A handwheel pressed from 2 mm sheet has to turn a bronze sleeve on a valve. This hub joins the two. The datum is its lower face.

- Sleeve: 31.96 mm in diameter, with a 6 mm wide key that stands 2.5 mm out and is 20 mm long. Its shoulder, 34.75 mm across, meets the hub at the datum.
- Below lies a brass washer, 35.2 to 48 mm in diameter, on which the hub turns under a 2 kN pull.
- The wheel's cup is 50.2 mm inside with an inner radius of 3 mm. It rests on the hub 25.5 mm up.
- An M6 grease nipple must feed a groove in the sleeve 5 mm up, opposite the key.
- Torque up to 30 Nm; hosed daily.
- 1,500 a year.

On 2 mm sheet alone the key would press with 30 Nm / 16 mm = 1.9 kN on 5 mm², about 375 MPa. A solid hub spreads that over the key's length.

It is S235, which welds well to a steel wheel, turned from bar with a broached keyway. It is powder coated together with the wheel, with bore, thrust face and the nipple's thread masked.

The bore is 32 mm H7, so it slides onto the sleeve with 0.03 to 0.08 mm of play. The lower face covers the washer: 2 kN on 836 mm² is 2.4 MPa. A 3 mm chamfer at the top clears the cup's inner radius, so the cup sits flat.

The nipple's thread runs straight through the wall, 5 mm up, from a 9 mm spot face that gives its hexagon a flat seat.

The part in FreeCAD (millimetres):

```python
"""Wheel hub."""

import FreeCAD as App
import Part
from FreeCAD import Vector

HUB_BORE = 32
KEY_B = 6
KEY_OUT = 2.8
GREASE_Z = 5
NIPPLE_D = 6
NIPPLE_SEAT = 24.4
NIPPLE_SPOT = 9
HUB_D, HUB_L, HUB_CHAMFER = 50, 25.5, 3


def turned(*points):
    """A solid of revolution about z, from its section as (diameter, z)."""
    section = [Vector(d / 2, 0, z) for d, z in points]
    face = Part.Face(Part.makePolygon(section + section[:1]))
    return face.revolve(Vector(0, 0, 0), Vector(0, 0, 1), 360)


hub = turned(
    (HUB_BORE + 0.6, 0),
    (HUB_D - 1, 0),
    (HUB_D, 0.5),
    (HUB_D, HUB_L - HUB_CHAMFER),
    (HUB_D - 2 * HUB_CHAMFER, HUB_L),
    (HUB_BORE, HUB_L),
    (HUB_BORE, 0.3),
)
keyway = Part.makeBox(
    HUB_BORE / 2 + KEY_OUT, KEY_B, HUB_L, Vector(0, -KEY_B / 2, 0)
)

nipple_origin = Vector(-NIPPLE_SEAT, 0, GREASE_Z)
spot_face = Part.makeCylinder(
    NIPPLE_SPOT / 2, HUB_D, nipple_origin - Vector(HUB_D, 0, 0), Vector(1, 0, 0)
)
nipple_hole = Part.makeCylinder(
    NIPPLE_D / 2, NIPPLE_SEAT, nipple_origin, Vector(1, 0, 0)
)

result = hub.cut(keyway).cut(spot_face).cut(nipple_hole)
Part.show(result)
```
